A swinging hook grips a trolley's rail from behind. Two equal side plates, 22 mm apart, form it; design the plate. Positions are from the hook's pivot, with the hook shut.

- A 22 mm tube on the pivot joins both plates. The housing's roof is 19 mm above the pivot.
- An actuator pulls on a 10 mm pin, 25 mm ahead and 83 mm down. Its 50 mm stroke swings the hook by 33.5 degrees, backward and up.
- The rail is a 30 mm square tube, its front face 49 mm back and its top 148 mm down.
- A fixed bar in front of the rail, 24 to 30 mm back, reaches up to 142 mm down.
- Behind the rail, a bar 34 mm high carries the rubber pads. Its back face is 107 mm back, its middle 163 mm down, and it is welded to the plates.

Clamping and towing together press 260 N backward on the pads. The grip depends on only 2 mm of rubber squeeze, so the hook mustn't spring open. 200 a year.

The plate has to reach over the fixed bar and the rail and come down behind them, so it is a flat hook shape. It is laser-cut from 6 mm S235; both plates are reamed in line once the hook is welded.

The throat's edge is 134 mm below the pivot. That clears the fixed bar by 8 mm and the rail by 14. The finger behind runs down past the pad bar and gives its back face a straight edge, 40 mm long, to be welded to.

Strength is no issue. Each plate takes 130 N, 29 mm below the throat: 3.8 N m on a finger about 20 mm deep, or 9 MPa. The depth is there for stiffness, as half a millimetre of spring would cost a quarter of the squeeze.

The eye round the pivot has a 17.5 mm radius, which turns 1.5 mm under the roof. Its 22.2 mm hole takes the tube for welding. Nearly all other corners are rounded to 6 mm.

The model, in build123d:

```python
"""Hook plate, with the hook shut. X forward from the tow arm's yaw axis, Z up from the floor; the pivot is at HOOK_AT (x, z)."""

from build123d import *

PLATE = 6
HOOK_AT = (-400, 328)
LATCH_Z = 245
LATCH_STROKE = 50
ROD_X = HOOK_AT[0] + LATCH_STROKE / 2
PIN_D = 10
HOOK_EYE = 17.5
HOOK_BOSS_D = 22
TUBE, TUBE_Z = 30, 165  # the trolley's low rail
PAD, PAD_SQUEEZE = (20, 20, 6, 18), 2  # a rubber pad: across, high, stud, its length; the squeeze is for the pads before and behind the rail together
JAW_SET = 3  # the hook's pads stand off their bar: they are turned on their studs to set the squeeze, and locked by nuts
PAD_BAR_Z = 186
JAW_BAR = (76, 34)
TUBE_X = -449  # the rail's front face
JAW_X = TUBE_X - TUBE - PAD[1] + PAD_SQUEEZE / 2
FINGER_X = JAW_X - JAW_SET - PLATE  # the back of the jaw bar


def along(y):
    """Sketch plane with (x, z) as its coordinates; it faces -y."""
    return Plane.XZ.offset(-y)


def discs(plane, centres, d):
    with BuildSketch(plane) as sketch:
        with Locations(*centres):
            Circle(d / 2)
    return sketch.sketch


def holes(plane, centres, d, reach=10):
    """Holes that reach both ways from the plane."""
    extrude(discs(plane.offset(-reach), centres, d), amount=2 * reach, mode=Mode.SUBTRACT)


(x, z), finger, low, throat = HOOK_AT, FINGER_X, TUBE_Z - JAW_BAR[1] / 2, PAD_BAR_Z + 8
with BuildPart() as hook:
    with BuildSketch(along(PLATE / 2)):
        with BuildLine():
            FilletPolyline((x + HOOK_EYE, z), (ROD_X + 15, LATCH_Z - 8), (x - 20, throat), (finger, throat), (finger, low - 6), (finger - 16, low - 6), (finger - 22, throat + 24), (x - 42, throat + 28), (x - HOOK_EYE, LATCH_Z + 15), (x - HOOK_EYE, z), radius=6)
            ThreePointArc((x - HOOK_EYE, z), (x, z + HOOK_EYE), (x + HOOK_EYE, z))
        make_face()
    extrude(amount=PLATE)
    holes(along(0), [HOOK_AT], HOOK_BOSS_D + 0.2)
    holes(along(0), [(ROD_X, LATCH_Z)], PIN_D)

result = hook.part
```
